A fixed stop screw with a flat point, 6.35 mm in diameter and centred 2.8 mm off the piston's axis, ends every second stroke of an air piston by striking this button. The button slides in a 10 mm pocket, rests on a flat elastic pad whose fitted surface is 2.45 mm below the piston's end face, and is kept in by a 0.8 mm round wire ring centred 1.35 below that face. It must return to the ring after every blow so that the end position repeats, see up to 273 N at rest and about 880 N in a blow, give by up to 0.4 mm without letting the screw touch the piston, and be made 1,200 times a year.

Steel strikes steel here at every second stroke, so the button is 420 stainless, turned, parted off and hardened right through. Tumbling removes the burrs and passivating protects it from damp air.

It is 2.9 mm long, which puts its nose 0.45 mm outside the piston. The 0.4 mm of give therefore leaves the screw just clear of the end face.

The 9.85 mm rim guides it in the pocket with 0.15 mm of play and covers the whole pad. A 45 degree shoulder leads from the rim to an 8.3 mm nose. It bears on the wire ring and wedges it outward into its groove, so load cannot squeeze the ring out.

The nose is kept wide because the screw strikes off centre, which tends to tip the button. The overall length is held to ±0.04 mm, since it helps to set the pad's preload.

CAD program (build123d, mm):

```python
"""Stop button, along z from its face on the pad, nose up; the piston's end face lies at z = 2.45."""

from math import sqrt
from build123d import *

LEAD_IN = 0.3
PISTON_L = 45.1
WIRE = 0.8
WIRE_EDGE = 1.2  # from the wire's middle to the mouth of a bore chamfered by LEAD_IN; this pocket's larger chamfer makes it 1.35
POCKET_D = 10
POCKET_MOUTH = 0.45  # a chamfer that clears the stop screw's point when the button gives
BUTTON_D = 9.85
BUTTON_NOSE_D = 8.3
BUTTON_L = 2.9
BUTTON_PROUD = 0.45
BUTTON_X = PISTON_L / 2 + BUTTON_PROUD - BUTTON_L
BUTTON_RING_X = PISTON_L / 2 - WIRE_EDGE - (POCKET_MOUTH - LEAD_IN)
BUTTON_RIM = BUTTON_RING_X - BUTTON_X + (POCKET_D - BUTTON_D) / 2 - WIRE / sqrt(2)  # up to the 45 degree shoulder that the ring holds


def half_section(*corners):
    """Half of a round piece's section, from (diameter, z) corners."""
    with BuildSketch(Plane.XZ) as section:
        Polygon(*[(d / 2, z) for d, z in corners], align=None)
    return section.sketch


with BuildPart() as button:
    revolve(half_section(
        (0, 0), (BUTTON_D, 0), (BUTTON_D, BUTTON_RIM), (BUTTON_NOSE_D, BUTTON_RIM + (BUTTON_D - BUTTON_NOSE_D) / 2),
        (BUTTON_NOSE_D, BUTTON_L - LEAD_IN), (BUTTON_NOSE_D - 2 * LEAD_IN, BUTTON_L), (0, BUTTON_L)), Axis.Z)

result = button.part
```
